The cap joins a drone motor's shaft, its magnet ring and the propeller, and turns with them at up to 6,500 rpm. Heights are in mm from the magnet ring's top face.
- Ring: bore 42.6, outside 44; the magnets inside it reach up to -3.0.
- Shaft: 4 mm, pressed in; its collar meets the cap at -2.9, and its end serves as the propeller's centring pin.
- Propeller bar: 11 wide, longer than the cap, seated at +1.5. Its M3 screws are 20 apart and reach 4 mm down; a second pair 12 apart is wanted for other propellers.
- Standing still beneath: stator to -3.5; windings to -2.1, at radii from 13.6 to 18.6.
- Folded blades pass at +5.
- Lift 20 N, torque 0.45 N m.
- Runs true enough to balance; 1,200 a year.

Concentricity decides the process. Bore and spigot are turned in 6061, and the hub's outline and the propeller seat are then milled.

A 42.56 mm spigot centres the magnet ring, and the 44 mm rim lands on its top face. Over the windings I hollow the cap to +0.5, which leaves 2.6 mm of air above the copper. In the middle stands an oblong hub, 26 × 11 mm. Its ends stay inside the windings' 13.6 mm radius, and it gives the shaft 4.1 mm of press length above the bore's lead-in, and the screws 4.4 mm of thread. A round hub would add metal where there are no screws.

The propeller seat is a channel 15 mm wide and 1 mm deep, open at both ends because the bar overhangs the cap. Four M3 threads lie in line along it. Beyond the hub the channel's floor is only 1 mm thick, but the bar's load enters through the hub.

CAD program (CadQuery, mm):

```python
"""Rotor cap; the magnet ring's top face lies at z = 23.5. With its shaft, ring and magnets it is balanced to G6.3, by epoxy in the corner of the recess."""

import math
import cadquery as cq

LEAD_IN = 0.3
POD_D = 44
FIT = 0.04
RING_BORE, RING_Z = 42.6, (13.5, 23.5)
BEARING_BORE = 4
CAP_TOP, CAP_EDGE, CAP_CEILING = 26, 1.5, 24
CAP_Z, CAP_HUB, CAP_SPIGOT_BORE = 20.6, (26, 11), 40
CHANNEL_Z, CHANNEL_W, CHANNEL_FLARE_X, CHANNEL_FLARE = 25, 15, 16, 35
PROP_HOLES = (6, 10)  # propeller face: 4 mm pin, M3 pairs 12 and 20 apart


def turned(profile):
    """A solid of revolution about z from (radius, z) points."""
    return cq.Workplane("XZ").polyline(profile).close().revolve(360, (0, 0, 0), (0, 1, 0))


def cap_channel():
    mouth = CHANNEL_W / 2 + (POD_D / 2 + 2 - CHANNEL_FLARE_X) * math.tan(math.radians(CHANNEL_FLARE))
    half = [(POD_D / 2 + 2, mouth), (CHANNEL_FLARE_X, CHANNEL_W / 2), (-CHANNEL_FLARE_X, CHANNEL_W / 2), (-POD_D / 2 - 2, mouth)]
    return (
        cq.Workplane("XY", origin=(0, 0, CHANNEL_Z))
        .polyline(half + [(-x, -y) for x, y in half])
        .close()
        .extrude(CAP_TOP)
        .edges("|Z")
        .filter(lambda e: abs(e.Center().x) < POD_D / 2)
        .fillet(4)
    )


def cap_recess():
    """The room over the windings, round the hub."""
    return (
        cq.Workplane("XY", origin=(0, 0, CAP_Z))
        .circle(CAP_SPIGOT_BORE / 2)
        .slot2D(*CAP_HUB)
        .extrude(CAP_CEILING - CAP_Z)
    )


r, spigot, bore = POD_D / 2, (RING_BORE - FIT) / 2, BEARING_BORE / 2
cap = (
    turned([(bore, CAP_Z + LEAD_IN), (bore + LEAD_IN, CAP_Z), (spigot - LEAD_IN, CAP_Z), (spigot, CAP_Z + LEAD_IN), (spigot, RING_Z[1]), (r, RING_Z[1]), (r, CAP_TOP - CAP_EDGE),
            (r - CAP_EDGE, CAP_TOP), (bore, CAP_TOP)])
    .cut(cap_recess())
    .cut(cap_channel())
    .copyWorkplane(cq.Workplane("XY", origin=(0, 0, CAP_TOP)))
    .pushPoints([(s * x, 0) for x in PROP_HOLES for s in (1, -1)])
    .hole(3)
)

result = cap
```
